A light aluminium lid closes the back of a small gear unit. Something has to keep it in its 57 mm bore, and come out with ordinary circlip pliers when the unit is serviced.

The bore has a groove 58.2 mm in diameter and 0.9 wide. The lid's rim, 56.96 mm across, is the groove's inner edge. The lid's middle, 46 mm across, stands 0.8 mm further out than the rim, and a motor's pilot comes within 0.3 mm of it over the full bore; stay level with the lid's middle. The load is only the drag of a 15 mm lip seal as a motor is pulled out. Expect oil mist and up to 70 °C. It should not rattle. We fit 500 a year.

A stock circlip for this bore is 2 mm thick and the room is 0.8, so the ring has to be special. I cut it by laser from 0.8 mm spring-steel strip, tumble it and blacken it. For 500 a year that needs no die.

Its free diameter is 58.5 mm, 0.3 more than the groove, so it keeps pressing outwards and doesn't rattle. At 2.2 mm wide it laps the lid's rim by about 1.6 mm, except at its gap, which is ample for the drag of a seal.

To pass the 57 mm bore it must close by π × 1.5 = 4.7 mm at its ends. The gap between its lugs is 10 mm, so they don't meet.

The lugs are 4 mm across on a 53 mm circle, with 1.5 mm eyes for the pliers. They reach in to a 24.5 mm radius at the free size, and in the groove they still clear the lid's raised middle by more than 1 mm.

CAD program (FreeCAD, mm):

```python
"""Snap ring. At its free size, which is larger than its groove, so that it presses on the groove's floor."""

import math
import FreeCAD as App
import Part
from FreeCAD import Vector

SNAP_GROOVE_D = 58.2
SNAP_T, SNAP_W, SNAP_GAP, SNAP_PRELOAD = 0.8, 2.2, 10, 0.3
SNAP_EYE_D, SNAP_EYE_CIRCLE, SNAP_LUG_D = 1.5, 53, 4  # for circlip pliers
SNAP_FREE_D = SNAP_GROOVE_D + SNAP_PRELOAD


def polar(radius, angle):
    return Vector(radius * math.cos(math.radians(angle)), radius * math.sin(math.radians(angle)), 0)


def snap_eyes():
    angle = math.degrees(math.asin((SNAP_GAP + SNAP_LUG_D) / SNAP_EYE_CIRCLE))
    return [polar(SNAP_EYE_CIRCLE / 2, side * angle) for side in (1, -1)]


ring = Part.makeCylinder(SNAP_FREE_D / 2, SNAP_T)
ring = ring.cut(Part.makeCylinder(SNAP_FREE_D / 2 - SNAP_W, SNAP_T))
gap = SNAP_GAP + SNAP_LUG_D / 2
ring = ring.cut(Part.makeBox(SNAP_FREE_D, gap, SNAP_T, Vector(0, -gap / 2, 0)))

ring = ring.multiFuse([Part.makeCylinder(SNAP_LUG_D / 2, SNAP_T, eye) for eye in snap_eyes()]).removeSplitter()
for eye in snap_eyes():
    ring = ring.cut(Part.makeCylinder(SNAP_EYE_D / 2, SNAP_T, eye))

# the upright edges where the gap meets the outside
corners = [
    e for e in ring.Edges
    if abs(math.hypot(e.CenterOfMass.x, e.CenterOfMass.y) - SNAP_FREE_D / 2) < 0.01
]
ring = ring.makeFillet(SNAP_T / 2, corners)

result = ring
Part.show(result)
```
